Needed 20,000 times a year, this piece closes one side of a steel cabinet for kitchens and offices, flush with the outer faces of two 20 mm square posts that stand 358 mm apart. It reaches from the top of a 20 mm wide floor rail, 120 mm above the floor, to the post tops at 1,580 mm; the floor tray's side edge stands over that rail, 1.5 mm inside the outer plane, and brings down about 140 N. Shelf ends come within 2 mm of the outer plane, a deck bearer behind the panel leaves 6.7 mm free beside each post, and a thumb pressed at 100 N in the middle must leave no dent.

A thumb in the middle of a large flat sheet sets the thickness. I choose 0.7 mm DC01, with an estimated 196 MPa against a yield of about 200, so this still has to be tested. Another tenth would cost 0.4 kg a panel.

The sheet is punched and folded, as it is too large for a press tool. Flanges 6 mm deep lie against the posts for welding and stay inside the 6.7 mm that the bearer leaves. A 15 mm foot lies on the rail. Its bend, with a 0.7 mm inside radius, ends 1.4 mm from the outer plane, so the floor tray's edge at 1.5 mm stands on flat metal. A 20 mm flange stiffens the head.

The flanges stop 1.4 mm short of the panel's corners, which leaves the bends free to fold. The panel is coated together with its frame.

CAD program (FreeCAD, mm):

```python
"""Side panel; z = 0 is the underside of its foot, on the rail's top, 120 mm above the floor."""

import math

import FreeCAD as App
import Part
from FreeCAD import Vector

DEPTH = 400
HEIGHT = 1600
PROUD = 1  # of the top over the posts
FLOOR_GAP, EDGE = 100, 20  # under the body; front edges of top, decks and shelves
TUBE = 20
SKIN = 0.7
Y_OUT = DEPTH / 2 - PROUD
Y_IN = Y_OUT - TUBE
TOP_Z = HEIGHT - EDGE
RAIL_TOP = FLOOR_GAP + TUBE
PANEL_FLANGE, PANEL_FOOT = 6, 15  # against the posts, on the rail


def folded(origin, up, low, high, foot, head, t):
    """Section of a sheet channel from low to high, bent at an inside radius of its thickness."""

    def at(x, s):
        return origin + Vector(x, 0, 0) + up * s

    def line(start, end):
        return Part.LineSegment(at(*start), at(*end)).toShape()

    def arc(start, middle, end):
        return Part.Arc(at(*start), at(*middle), at(*end)).toShape()

    outer = 2 * t * math.sqrt(0.5)
    inner = t * math.sqrt(0.5)
    x, bottom, top = 2 * t, low + 2 * t, high - 2 * t  # centres of the bends
    edges = [
        line((head, high), (x, high)),
        arc((x, high), (x - outer, top + outer), (0, top)),
        line((0, top), (0, bottom)),
        arc((0, bottom), (x - outer, bottom - outer), (x, low)),
        line((x, low), (foot, low)),
        line((foot, low), (foot, low + t)),
        line((foot, low + t), (x, low + t)),
        arc((x, low + t), (x - inner, bottom - inner), (t, bottom)),
        line((t, bottom), (t, top)),
        arc((t, top), (x - inner, top + inner), (x, high - t)),
        line((x, high - t), (head, high - t)),
        line((head, high - t), (head, high)),
    ]
    return Part.Face(Part.Wire(edges))


height = TOP_Z - RAIL_TOP
sides = folded(
    Vector(0, 0, 2 * SKIN), Vector(0, 1, 0), -Y_IN, Y_IN, PANEL_FLANGE, PANEL_FLANGE, SKIN
).extrude(Vector(0, 0, height - 4 * SKIN))
y_end = Y_IN - 2 * SKIN
ends = folded(
    Vector(0, y_end, 0), Vector(0, 0, 1), 0, height, PANEL_FOOT, TUBE, SKIN
).extrude(Vector(0, -2 * y_end, 0))
panel = sides.fuse(ends).removeSplitter()

result = panel
Part.show(result)
```
